- Fills the wedge-shaped gap between a metal tongue and the carbon spring that bends up toward it in a prosthetic foot.
- Datum plane P, with the origin midway between two holes in the tongue; u runs toward the heel, w up, square to P.
- Holes: 4.5 mm across, at 12 mm to either side, square to P, open as far as w = 11.
- Tongue's face above: w = 0 at u = 9.3, rising 10° toward the toes; it ends at u = −10.2 and is 40 mm wide.
- Spring's face below: w = −0.4 at u = 5.5, falling 4.5° toward the toes.
- At each push-off the spring closes the gap by about 0.4 mm at the front edge, and by about 1 mm at the ultimate load.
- 2 million steps, wet, −20 to 50 °C.
- 1,500 a year; it must not creep out of the gap.

The gap closes by a small part of its depth, so a solid rubber wedge can fill it and meet the spring softly. Natural rubber of 60 Shore A stays elastic at −20 °C.

The body takes the shape of the gap: 4.9 mm thick at the front and 1.1 mm at the rear. It stops at u = 5.5, before the wedge becomes a feather edge. At 15 × 36 mm it stays just inside the tongue's outline.

Two 4.4 mm pegs locate it in the holes and keep it from creeping forward; the large face is bonded. They end at w = 5.5, nearly 4 mm up the holes, and have 0.5 mm chamfers to find their way in. The mould parts along the face toward the spring, with the pegs upright, so the piece lifts straight out.

The model, in build123d:

```python
"""Tongue buffer, drawn on plane P: X is u and Z is w.

The keel is the carbon spring, and the adapter is the metal part with the tongue. Their sizes are given as they lie in the whole foot, with the toes to -X.
"""

import math
from build123d import *

ADAPTER_BACK_R = 23
ADAPTER_FRONT_X = -41.5
TONGUE_SLOPE = 20
TONGUE_T = 11
HOLE_X, HOLE_Z, HOLE_Y = -34.5, 60, 12  # the tongue's two holes, at their upper ends
HOLE_D = 4.5
RELIEF_X, RELIEF_SLOPE, RELIEF_R = -22, 10, 20  # ahead of this the tongue's underside curves away and leaves the keel free to bend
LEAD_IN = 0.5
KEEL_Z, KEEL_SLOPE = 57, 22.5
SEAT_R = 50
KEEL_ROOT_T = 5.8
KEEL_JOINT_T = 4.2
KEEL_TOE_T = 2.2
ROOT_TAPER, TAPER_R, TOE_TAPER = 2, 200, 1.4  # the keel thins at these angles from its root to the bolts, and from the ball to its tip
TAIL_R = 45
TAIL_CURL = 25
KEEL_TIP_X = -152
BALL_Z = 9
BALL_TOP_R = 54
JOINT_X = -82
BUFFER_X, BUFFER_HALF = (-9.5, 5.5), 18  # 60 Shore A; fills the gap under the tongue, measured up the slope from the front holes
PEG_D, PEG_TOP = HOLE_D - 0.1, 5.5  # the buffer's pegs end deep in the front holes


def sin(degrees):
    return math.sin(math.radians(degrees))


def cos(degrees):
    return math.cos(math.radians(degrees))


def tan(degrees):
    return math.tan(math.radians(degrees))


def sloped(x, z, degrees):
    """A plane through (x, 0, z) that rises toward the heel."""
    return Plane((x, 0, z), x_dir=(cos(degrees), 0, sin(degrees)), z_dir=(-sin(degrees), 0, cos(degrees)))


FLOOR = sloped(HOLE_X, HOLE_Z, TONGUE_SLOPE)  # the plane of the holes' upper ends, w = 11
SEAT = FLOOR.offset(-TONGUE_T)  # the adapter's seat curves down to this slope
SEAT_KNEE_X = SEAT.origin.X + (KEEL_Z - SEAT.origin.Z) / tan(TONGUE_SLOPE)
SEAT_BEND_X = SEAT_KNEE_X + SEAT_R * tan(TONGUE_SLOPE / 2)  # where adapter and keel leave the level
SHANK_SLOPE = KEEL_SLOPE + ROOT_TAPER
SHANK = sloped(SEAT_BEND_X - SEAT_R * tan(SHANK_SLOPE / 2), KEEL_Z, SHANK_SLOPE)  # the keel's upper face ahead of the seat
ROOT = SHANK.from_local_coords((-SEAT_R * tan(SHANK_SLOPE / 2), 0, -KEEL_ROOT_T))  # its underside runs straight from here to the ball
JOINT = sloped(JOINT_X, ROOT.Z + (JOINT_X - ROOT.X) * tan(KEEL_SLOPE), KEEL_SLOPE)


def meet(a, slope_a, b, slope_b):
    """Where two lines of the side view cross, each given by a point (x, z) and its slope in degrees."""
    x = (b[1] - a[1] + a[0] * tan(slope_a) - b[0] * tan(slope_b)) / (tan(slope_a) - tan(slope_b))
    return x, a[1] + (x - a[0]) * tan(slope_a)


def on(plane, along=0, up=0):
    point = plane.from_local_coords((along, 0, up))
    return point.X, point.Z


def fair(corners):
    """Straights from corner to corner, each (u, v, radius), joined by arcs."""
    points, edges = [Vector(*c[:2]) for c in corners], []
    last = points[0]
    for before, corner, after, (_, _, radius) in zip(points, points[1:], points[2:], corners[1:]):
        way_in, way_out = (corner - before).normalized(), (after - corner).normalized()
        reach = radius * tan(way_in.get_angle(way_out) / 2)
        assert (corner - way_in * reach - last).dot(way_in) > 0, corner
        edges.append(Edge.make_line(last, corner - way_in * reach))
        last = corner + way_out * reach
        if radius:
            edges.append(Edge.make_tangent_arc(corner - way_in * reach, way_in, last))
    return Wire([*edges, Edge.make_line(last, points[-1])])


def side_line(corners):
    """A line of the side view from toe to heel, run on past its ends."""
    ends = [tuple(Vector(*a[:2]) + (Vector(*a[:2]) - Vector(*b[:2])).normalized() * 30)[:2] for a, b in (corners[:2], corners[:-3:-1])]
    return Plane.XZ * fair([(*ends[0], 0), *corners[1:-1], (*ends[1], 0)])


def below(line, half=50):
    """All that lies under a line of the side view."""
    a, b = line @ 0, line @ 1
    rest = Wire.make_polygon([b, (b.X, 0, -40), (a.X, 0, -40), a], close=False)
    return Solid.extrude(Pos(Y=-half) * Face(Wire([*line.edges(), *rest.edges()])), (0, 2 * half, 0))


def keel_top():
    """It thickens from the tip to the ball, and again from behind the heel bolts to the seat."""
    toe, joint, curl_x = (KEEL_TIP_X, BALL_Z + KEEL_TOE_T), on(JOINT, 0, KEEL_JOINT_T), ADAPTER_BACK_R + TAIL_R * tan(TAIL_CURL / 2)
    return side_line([(*toe, 0), (*meet(toe, TOE_TAPER, joint, KEEL_SLOPE), BALL_TOP_R), (*meet(joint, KEEL_SLOPE, on(SHANK), SHANK_SLOPE), TAPER_R),
                      (*on(SHANK), SEAT_R), (curl_x, KEEL_Z, TAIL_R), (curl_x + 10, KEEL_Z - 10 * tan(TAIL_CURL), 0)])


def adapter_under():
    relief = meet(on(SEAT), TONGUE_SLOPE, (RELIEF_X, 0), 90)
    return side_line([(*meet(relief, RELIEF_SLOPE, (ADAPTER_FRONT_X, 0), 90), 0), (*relief, RELIEF_R), (SEAT_KNEE_X, KEEL_Z, SEAT_R), (ADAPTER_BACK_R, KEEL_Z, 0)])


def pair(plane, y):
    return [plane.location * Pos(Y=side * y) for side in (-1, 1)]


def under_buffer():
    return below(keel_top()).moved(SEAT.location.inverse())


with BuildPart() as buffer:
    with BuildSketch():
        with Locations((sum(BUFFER_X) / 2, 0)):
            RectangleRounded(BUFFER_X[1] - BUFFER_X[0], 2 * BUFFER_HALF, 2)
    extrude(amount=TONGUE_T, both=True)
    add(below(adapter_under()).moved(SEAT.location.inverse()), mode=Mode.INTERSECT)
    add(under_buffer(), mode=Mode.SUBTRACT)
    with Locations(*pair(Plane.XY, HOLE_Y)):
        Cylinder(PEG_D / 2, PEG_TOP, align=(Align.CENTER, Align.CENTER, Align.MIN))
    chamfer(buffer.edges().group_by(Axis.Z)[-1], LEAD_IN)

result = buffer.part
```
